- One of two side arms that hold the front wheel of a rubber track and pass the belt's pull back to a cross bar.
- Datum: the wheel's axle. It is 24.9 mm thick with two flats 20 mm apart, which lie along the arm; the arm must keep it from turning.
- The cross bar is 50 mm high and 25 mm deep, with its front face 108 mm behind the axle. Its end has two M10 threads, one above the other, 26 mm apart and 120.5 mm behind the axle.
- Between the bar's end and the frame plate there is 9 mm. The flanges of the wheel's bushes, 35 mm across, run against the arm's inner face.
- The belt passes 94 mm above and below the axle; a fixed bar comes as near as 148 mm behind it.
- Load: 3.7 kN of compression along the arm.
- It runs flooded in gritty sewage.
- 48 a year.

The arm is a flat strut in a 9 mm gap, so I cut it by laser from 8 mm 316 stainless plate. That leaves 1 mm to the frame. The two M10 screws must then lie flush, and their countersunk heads fit within the 8 mm.

The eye is a 25.2 mm hole with flats 20.3 mm apart, cut in the same pass. It slips over the axle and stops it turning without a key. The axle bears on it with 3.7 kN / (20 × 8) = 23 MPa.

A height of 56 mm covers the 50 mm bar and leaves nearly 18 mm above and below the eye. Behind the eye, the full section of 56 × 8 mm carries 8 MPa. The plate ends 4 mm behind the bar, 137 mm from the axle, clear of the fixed bar. Large radii at the front and tumbled edges keep it kind to hands and belt.

The model, in CadQuery:

```python
"""Idler fork arm."""

import cadquery as cq

CLEAR = {3: 3.4, 5: 5.5, 6: 6.6, 8: 9, 10: 11, 12: 13.5, 16: 17.5}  # ISO 273 medium
AXLE_D = 25
AXLE_FLATS = 20
FORK_T = 8
FORK_H = 56
FORK_BACK = 108
BLOCK_T = 25
BLOCK_PITCH = 26


def countersunk(body, places, d, depth):
    """Holes for ISO 10642 heads."""
    return (
        body.faces(">Z")
        .workplane(origin=(0, 0, depth))
        .pushPoints(places)
        .cskHole(CLEAR[d], 2 * 1.12 * d, 90)
    )


YOKE_X = FORK_BACK + BLOCK_T / 2
YOKE_SCREWS = [(YOKE_X, BLOCK_PITCH / 2), (YOKE_X, -BLOCK_PITCH / 2)]

end = FORK_BACK + BLOCK_T + 4
eye = (
    cq.Workplane("XY")
    .circle(AXLE_D / 2 + 0.1)
    .extrude(FORK_T)
    .intersect(cq.Workplane("XY").rect(2 * AXLE_D, AXLE_FLATS + 0.3).extrude(FORK_T))
)
arm = (
    cq.Workplane("XY")
    .center((end - FORK_H / 2) / 2, 0)
    .rect(end + FORK_H / 2, FORK_H)
    .extrude(FORK_T)
    .edges("|Z and <X")
    .fillet(20)
    .edges("|Z and >X")
    .fillet(5)
    .cut(eye)
)
arm = countersunk(arm, YOKE_SCREWS, 10, FORK_T)

result = arm
```
